Needed: a foot that grips bare skin by suction at 30 kPa below atmosphere, holds at least 1.5 N, and carries an electrode in contact with the skin.

All positions are from the foot's axis at skin level, Z up. A square bar, 2.6 mm wide, carries the foot. Its axis leans 32° from the vertical toward +X and passes through Z 0.3 on the foot's axis; the bar ends 5.4 mm from that point. It must not turn in the foot, and a fixture sets the final angle.

The suction hose has a 1.6 mm bore. It arrives 66° clockwise of +X, seen from above, and slopes down toward the foot at 15°. The electrode is a finished ring, 10.4 mm outside, 9 mm inside and 0.5 mm thick. It lies flush with the sealing face, and its 0.15 mm wire leaves through the hose. Expect sweat. Yearly need: ten.

Suction over a 9 mm opening gives 0.03 × 63.6 = 1.9 N, so the foot can stay as small as the electrode's bore. A rigid dome with a 0.8 mm wall keeps its shape under load, while the skin seals against an 11.8 mm bead.

The ring's seat is 10.6 mm across and 0.6 mm deep, for a 0.1 mm bond line. Outside it the bead is unbroken, so the wire makes no leak there: it climbs a groove inside the dome to the 1 mm airway.

The bar enters a slanted square socket, 2.3 mm deep with 0.6 mm walls. Glue gaps of 0.2 mm a side let the fixture set the angle. The bond's sides cover about 4 × 2.6 × 2.3 = 24 mm², ample for 1.9 N.

The part is made in resin by stereolithography, which needs no tools for the slanted socket and port. It is printed rim up, so that no support marks the seal. Plain resin won't do, as its uncured remains can inflame sweating skin or set off an allergy. The foot is therefore printed in Formlabs BioMed Black, a grade that its maker rates for skin contact, and is washed and cured fully as he prescribes. The airway is flushed with clean solvent in the wash, as resin stays longest in so fine a bore.

The model, in CadQuery:

```python
"""Right cup.

It touches bare skin: print it in Formlabs BioMed Black, flush the airway, and wash and cure it fully as the resin's maker prescribes.
"""

import math
import cadquery as cq

GLUE_GAP = 0.1  # bond line of epoxy, a side
JIG_GAP = 0.2
LEAD_IN = 0.3
CUP_BORE, CUP_WALL, DOME_Z = 9, 0.8, 0.3
BEAD_D, BEAD_H = 11.8, 1.1
RING_D = 10.4
RING_T = 0.5
GROOVE_W = 0.5
GROOVE_DEPTH = 0.2
GROOVE_BEND_R = 0.5
NECK_D = 3.4
PORT_REACH, PORT_D = 5, 4
RIGHT_PORT = (-66, 15, 3.2)
STRUT_W, STRUT_LEAN, STRUT_SOCKET_FROM, STRUT_SOCKET_TO = 2.6, 32, 5.4, 7.7
WALL = 0.6
BARB_D, BARB_CREST, BARB_TIP, BARB_L, AIRWAY_D = 2.2, 2.4, 1.5, 2.8, 1
BARB_ROOT, BARB_FILLET, BARB_NECK = 2.5, 0.4, 1.4  # it thickens from its neck to a filleted root


def polar(radius, angle):
    return radius * math.cos(angle), radius * math.sin(angle)


def barb():
    """A hose barb along Z, for hose of 1/16 inch bore; its root runs out in a fillet."""
    foot = BARB_ROOT / 2 + BARB_FILLET
    section = (
        cq.Sketch()
        .polygon([(0, -0.1), (foot, -0.1), (foot, 0), (BARB_ROOT / 2, 0), (BARB_D / 2, BARB_NECK), (BARB_CREST / 2, BARB_NECK + 0.1),
                  (BARB_D / 2 - 0.05, BARB_L - LEAD_IN), (BARB_TIP / 2, BARB_L), (0, BARB_L), (0, -0.1)])
        .vertices(cq.selectors.NearestToPointSelector((BARB_ROOT / 2, 0, 0)))
        .fillet(BARB_FILLET)
    )
    return cq.Workplane("XZ").placeSketch(section).revolve(360, (0, 0, 0), (0, 1, 0))


def pocket(length, width, depth):
    """The room of a glued socket for a tenon of that size, from its mouth along Z, with a lead-in."""
    length, width = length + 2 * JIG_GAP, width + 2 * JIG_GAP
    return (
        cq.Workplane()
        .rect(length + LEAD_IN, width + LEAD_IN)
        .workplane(offset=LEAD_IN)
        .rect(length, width)
        .loft()
        .union(cq.Workplane().box(length, width, depth, centered=(True, True, False)))
    )


def port_plane(turn, rise, height):
    """Z runs along a cup's port, from the cup's axis outward."""
    flat, up = polar(1, math.radians(rise))
    return cq.Plane((0, 0, height), normal=(*polar(flat, math.radians(turn)), up))


def strut_plane(distance):
    """Square to the slanted end of the strut, that far from the centre of the right cup's dome; Z runs in toward the dome."""
    up, out = polar(distance, math.radians(STRUT_LEAN))
    return cq.Plane((out, 0, DOME_Z + up), (0, 1, 0), (-out, 0, -up))


def groove_bend(outlet):
    """Where the electrode's wire turns from its groove into the airway: the bend's centre in the port's upright plane, and its elevation in the dome."""
    _, rise, height = outlet
    reach = (CUP_BORE + GROOVE_DEPTH) / 2 + GROOVE_BEND_R
    below_port = AIRWAY_D / 2 - GROOVE_DEPTH + GROOVE_BEND_R
    elevation = rise + math.degrees(math.asin(((height - DOME_Z) * math.cos(math.radians(rise)) - below_port) / reach))
    return cq.Vector(0, DOME_Z) + cq.Vector(polar(reach, math.radians(elevation))), elevation


def wire_groove(outlet):
    """From the electrode's seat up the inside of the dome, and round into the airway. The wire is buried in it with epoxy."""
    (turn, rise, height), (bend, elevation) = outlet, groove_bend(outlet)
    dome, dome_r = cq.Vector(0, DOME_Z), CUP_BORE / 2 + GROOVE_DEPTH
    bend_r = GROOVE_BEND_R - GROOVE_DEPTH / 2

    def around(centre, radius, angle):
        return centre + cq.Vector(polar(radius, math.radians(angle)))

    bend_end = around(bend, bend_r, rise + 90)
    airway = around(bend, GROOVE_BEND_R, rise + 90)
    return (
        cq.Workplane("XZ")
        .moveTo(0, DOME_Z)
        .lineTo(dome_r, DOME_Z)
        .threePointArc(around(dome, dome_r, elevation / 2), around(dome, dome_r, elevation))
        .threePointArc(around(bend, bend_r, (elevation + 180 + rise + 90) / 2), bend_end)
        .lineTo(airway.x, airway.y)
        .lineTo(0, height)
        .close()
        .extrude(GROOVE_W / 2, both=True)
        .rotate((0, 0, 0), (0, 0, 1), turn)
    )


def bell(outlet, stem):
    """A cup with its stem: dome, seat of the electrode, and the port. Its beaded rim is the seal, unbroken all round."""
    port, seat_r = port_plane(*outlet), RING_D / 2 + GLUE_GAP
    tail = barb().val().moved(cq.Location(port) * cq.Location((0, 0, PORT_REACH)))
    dome = cq.Workplane(origin=(0, 0, DOME_Z))
    bead = (
        cq.Workplane("XZ")
        .lineTo(BEAD_D / 2 - 0.3, 0)
        .tangentArcPoint((0.3, 0.3))
        .lineTo(BEAD_D / 2, BEAD_H - 0.55)
        .tangentArcPoint((-0.55, 0.55))
        .lineTo(0, BEAD_H)
        .close()
        .revolve(360, (0, 0, 0), (0, 1, 0))
    )
    neck = cq.Workplane(port).workplane(offset=NECK_D / 2 - 0.4).circle(PORT_D / 2).extrude(PORT_REACH - NECK_D / 2 + 0.4)
    # the electrode's seat
    seat = (
        cq.Workplane("XZ")
        .polyline([(0, 0), (seat_r + GLUE_GAP, 0), (seat_r, LEAD_IN), (seat_r, RING_T + GLUE_GAP), (0, RING_T + GLUE_GAP)])
        .close()
        .revolve(360, (0, 0, 0), (0, 1, 0))
    )
    airway = cq.Workplane(port).circle(AIRWAY_D / 2).extrude(PORT_REACH + BARB_L)
    return (
        dome.sphere(CUP_BORE / 2 + CUP_WALL, angle1=0)
        .union(bead)
        .union(stem)
        .union(neck)
        .union(cq.Workplane(obj=tail))
        .cut(cq.Workplane(origin=(0, 0, DOME_Z)).sphere(CUP_BORE / 2))
        .cut(seat)
        .cut(airway)
        .cut(wire_groove(outlet))
    )


room = pocket(STRUT_W, STRUT_W, STRUT_SOCKET_TO - STRUT_SOCKET_FROM)
mouth, side = strut_plane(STRUT_SOCKET_TO), STRUT_W + 2 * (JIG_GAP + WALL)
socket = (
    cq.Workplane()
    .box(side, side, 4, centered=(True, True, False))
    .edges("|Z")
    .fillet(0.3)
    .cut(room)
)

result = bell(RIGHT_PORT, cq.Workplane(obj=socket.val().moved(cq.Location(mouth))))
```
